Each number dial of a bicycle lock needs ten distinct stops, 36° apart, that a gloved finger can overcome with no more than 10 N at the rim. The spring that makes them lies in a 1 mm deep seat in a fixed disc, closed by a flat ring. From the disc's axis, the seat runs between radii of 7.7 and 8.9 mm and opens to the rim at two opposite places. Midway between these a groove 0.7 mm wide can hold the spring; on the far side the seat ends at a flat 4.4 mm past the axis. The dial turns round the disc with a bore of 10.4 mm radius. Its ten V grooves reach 11.45 mm, with flanks at 38° to the tangent, and at each stop two of them face the openings. The spring works greased but unsealed, in rain and salt. Quantity: 400,000 a year.

Two opposite noses on one wire give the dial a balanced push and need no second part. The spring is bent in one plane from 0.6 mm stainless spring wire, grade 301, which stands the wet and fits the 1 mm seat.

In the seat, the middle is a bow of 8.44 mm radius, held in the narrow groove. Straight legs run from it to the noses, and 3.5 mm tails turn back into the seat, short of its flat end.

Each nose is bent to 1.2 mm at the wire's centre, so its outside radius is 1.5 mm. It turns through 80°, enough for its round to meet both 38° flanks. Seated, it stands out to 10.95 mm, about 0.55 mm beyond the dial's bore, and has to give way by that much between stops. A spring bent to this seated shape would clear the grooves by 0.1 mm and lie slack at each stop. So the bow is bent wider than it sits, to 9.7 mm radius over the same length of wire, which puts each nose 0.8 mm farther out. The program draws this free shape; the noses are squeezed together to lay the spring in its seat.

At about 2.5 N/mm, a nose then presses with 0.7 × 2.5 = 1.8 N at a stop and 1.35 × 2.5 = 3.4 N between stops. Up a 38° flank, with friction of 0.15, the two noses resist with 2 × 3.4 × 1.05 = 7.1 N at the bore and less at the rim, within the 10 N. The middle of the bow bears 3.4 × 8.44 / 0.0212 = 1350 MPa, against a tensile strength of about 2000 MPa for this wire.

CAD program (CadQuery, mm):

```python
"""Click spring, drawn free, as it is bent; the bow is narrower in its seat."""

import cadquery as cq
from math import cos, radians, sin

CLICK_APEX, CLICK_FLANK = 11.45, 38  # grooves for the click spring
WIRE_D = 0.6
WIRE_TAIL = 3.5
NOSE_R = 1.2
NOSE_BEND = 80
NOSE_AT = CLICK_APEX - 0.1 - (NOSE_R + WIRE_D / 2) / cos(radians(CLICK_FLANK))
BOW_R = NOSE_AT * cos(radians(NOSE_BEND / 2)) + NOSE_R  # in the seat
WIRE_LEG = NOSE_AT * sin(radians(NOSE_BEND / 2))
BOW_FREE_R = 9.7  # as bent; set to BOW_R, it draws the spring as it sits

# The bow keeps its length as it opens, and swings the noses outward
turn = radians(90 - NOSE_BEND / 2) * BOW_R / BOW_FREE_R  # from the middle of the bow to a leg
top, back = turn + radians(NOSE_BEND / 2), turn + radians(NOSE_BEND)
bow_x, bow_y = BOW_FREE_R * (1 - cos(turn)) - BOW_R, BOW_FREE_R * sin(turn)
leg_x, leg_y = bow_x + WIRE_LEG * sin(turn), bow_y + WIRE_LEG * cos(turn)
mid_x, mid_y = leg_x + NOSE_R * cos(turn), leg_y - NOSE_R * sin(turn)  # centre of the nose's bend
top_x, top_y = mid_x - NOSE_R * cos(top), mid_y + NOSE_R * sin(top)
nose_x, nose_y = mid_x - NOSE_R * cos(back), mid_y + NOSE_R * sin(back)
tail_x, tail_y = nose_x + WIRE_TAIL * sin(back), nose_y + WIRE_TAIL * cos(back)

path = (
    cq.Workplane("XY")
    .moveTo(tail_x, -tail_y)
    .lineTo(nose_x, -nose_y)
    .threePointArc((top_x, -top_y), (leg_x, -leg_y))
    .lineTo(bow_x, -bow_y)
    .threePointArc((-BOW_R, 0), (bow_x, bow_y))
    .lineTo(leg_x, leg_y)
    .threePointArc((top_x, top_y), (nose_x, nose_y))
    .lineTo(tail_x, tail_y)
    .wire()
)

wire = (
    cq.Workplane(cq.Plane(origin=(tail_x, -tail_y, 0), xDir=(0, 0, 1), normal=(-sin(back), cos(back), 0)))
    .circle(WIRE_D / 2)
    .sweep(path)
)

result = wire
```
